- Stands between a pivot and the disc springs of a clamp, guides the springs, and shows how far they are compressed.
- Heights count from the heat sink's face, on the clamp's axis.
- Pivot: steel ball of 6 mm radius, crown at 2.3, on a rim 10 across and 0.7 high that must not be touched when the clamp tilts 1.5°.
- Springs: 20 outside, 10.2 bore. The lowest rests by its outer edge at height 3.5.
- Clamp yoke: 10.2 hole round the upper end; its back is at height 21.
- An M6 × 6 set screw in the upper end must come flush with that back, and be adjustable before it is locked.
- Load 4.4 kN, steady.
- Number a year: 3,000.

The load comes down at the springs' edge, 10 mm out, and leaves at the ball, 3 mm out, so the flange works in bending. It is 21 mm across and 2.5 thick. Taken as a plain cantilever from the stem, it sees 4,400 × 5 / (2π × 4.95) = 710 N·mm per mm, or about 680 MPa. That asks for 42CrMo4 hardened to about 40 HRC, which yields near 1,100.

A 120° cone forms the socket. A spot drill makes it in one plunge, and a ball centres itself in it. It is 2.2 mm deep, which puts the underside 1 mm above the sink and 0.3 above the pivot's rim.

The stem is 9.9 mm, a loose fit in the springs and the yoke. It stops 0.8 mm short of the yoke's back, so the set screw makes the flush face. The screw's hole is 8 mm deep, which leaves it room to move inward. The part is turned from bar in two set-ups.

The part in OpenSCAD (millimetres):

```openscad
// Plunger. Its socket rides, greased, on the pivot; its flange bears the springs, and its stem guides them.
// Heights here count from its underside, which is BOSS_H above the heat sink's face; only PIVOT_H counts from that face

$fn = 96;

BAR_H = 20;
BOSS_H = 1;
PIVOT_H = 2.3;
PIVOT_R = 6;
PLUNGER_D = 21;
PLUNGER_T = 2.5;
STEM_D = 9.9;
STEM_CHAMFER = 0.5;
SOCKET_ANGLE = 120;
SOCKET_DEPTH = PIVOT_H - PIVOT_R + PIVOT_R / sin(SOCKET_ANGLE / 2) - BOSS_H;
GAUGE_D = 6;
GAUGE_PROUD = 0.8;
GAUGE_TAP_L = 8;
PLUNGER_L = BAR_H - GAUGE_PROUD;
eps = 0.01;

module body() {
    rotate_extrude()
        polygon([
            [0, 0],
            [PLUNGER_D / 2, 0],
            [PLUNGER_D / 2, PLUNGER_T],
            [STEM_D / 2, PLUNGER_T],
            [STEM_D / 2, PLUNGER_L - STEM_CHAMFER],
            [STEM_D / 2 - STEM_CHAMFER, PLUNGER_L],
            [0, PLUNGER_L]
        ]);
}

module socket() {
    translate([0, 0, -eps])
        cylinder(h = SOCKET_DEPTH + eps, r1 = (SOCKET_DEPTH + eps) * tan(SOCKET_ANGLE / 2), r2 = 0);
}

module gauge_hole() {
    translate([0, 0, PLUNGER_L - GAUGE_TAP_L])
        cylinder(h = GAUGE_TAP_L + eps, d = GAUGE_D);
}

difference() {
    body();
    socket();
    gauge_hole();
}
```
